- The top of a hollow lift mast on an outdoor rover. It shuts out rain and steadies the upper end of the lift's screw.
- Datum: the mast's top face, on the screw's axis; z up.
- Mast: 60 mm square, with M6 threads in its end at (±23.5, ±23.5). Inside, the nearest rib is 21 mm from the axis, on the front side.
- A further M6 screw comes through the front wall at z = -16.
- Bearing: 608 (8 × 22 × 7), lower face at z = -31. It must float along the axis. The screw's end stands 9 mm above that face.
- Two rubber stops with M4 studs, 6 mm long, hang from z = -31 at x = ±16.5.
- The stops may take the lift's full 400 N.
- Make 30 a year.

The bearing sits deep in the mast, so the cap is a 5 mm plate with a spigot 31 mm long. It is milled from one 6061 block. Spigot and bearing seat are cut in the same holding, which keeps them concentric.

The spigot is 41.8 mm across and so clears the front rib by 0.1 mm. A radial M6 thread lets the front screw draw it against that rib, which steadies the bearing's end. Four screws in the corners hold the plate and take the 400 N from the stops.

The seat is 22 mm wide and 8 mm deep for a 7 mm bearing, so the bearing can float as the screw warms. Behind it a 14 mm recess runs to 10.5 mm, clear of the screw's end at 9 mm.

The two M4 threads for the stops lie in the ring between seat and outside. The plate has the mast's own outline and corner radii.

The part in CadQuery (millimetres):

```python
"""Mast cap."""

import cadquery as cq

Y = (0, 1, 0)
Z = (0, 0, 1)
SIDES = (-1, 1)
PITCH = {3: 0.5, 4: 0.7, 5: 0.8, 6: 1, 8: 1.25, 10: 1.5, 12: 1.75, 16: 2}
LEAD_IN = 0.5
CLEAR = {3: 3.4, 4: 4.5, 5: 5.5, 6: 6.6, 8: 9, 10: 11}
SECTION = 60
SECTION_R = 3
PORT = 23.5
MAST_TOP = 1000
CAP_T = 5
CAP_SCREW_Z = 979
SPIGOT_D, SPIGOT_L = 41.8, 31
LIFT_BUFFERS = [(s * 16.5, 0) for s in SIDES]


def tapped(at, along, size, depth):
    start = cq.Workplane(cq.Plane(origin=at, xDir=(1, 0, 0), normal=along))
    drilled = start.circle((size - PITCH[size]) / 2).extrude(depth + 3 * PITCH[size])
    thread = start.circle(size / 2).extrude(depth)
    return drilled.union(thread)


CAP_BORES = [(22, 8), (14, 10.5)]  # diameter, depth: the floating bearing's H7 seat, and room for the screw's end

cap = (
    cq.Workplane("XY")
    .rect(SECTION, SECTION)
    .extrude(CAP_T)
    .edges("|Z")
    .fillet(SECTION_R)
    .union(cq.Workplane("XY").circle(SPIGOT_D / 2).extrude(-SPIGOT_L))
)
for d, depth in CAP_BORES:
    cap = cap.faces("<Z").workplane(origin=(0, 0, 0)).hole(d, depth)
cap = cap.faces("<Z").edges().chamfer(LEAD_IN)

cap = (
    cap.faces(">Z")
    .workplane(origin=(0, 0, 0))
    .rarray(2 * PORT, 2 * PORT, 2, 2)
    .hole(CLEAR[6])
)
for p in LIFT_BUFFERS:
    cap = cap.cut(tapped((*p, -SPIGOT_L), Z, 4, 8))
cap = cap.cut(tapped((0, -SPIGOT_D / 2, CAP_SCREW_Z - MAST_TOP + CAP_T), Y, 6, 11))

result = cap
```
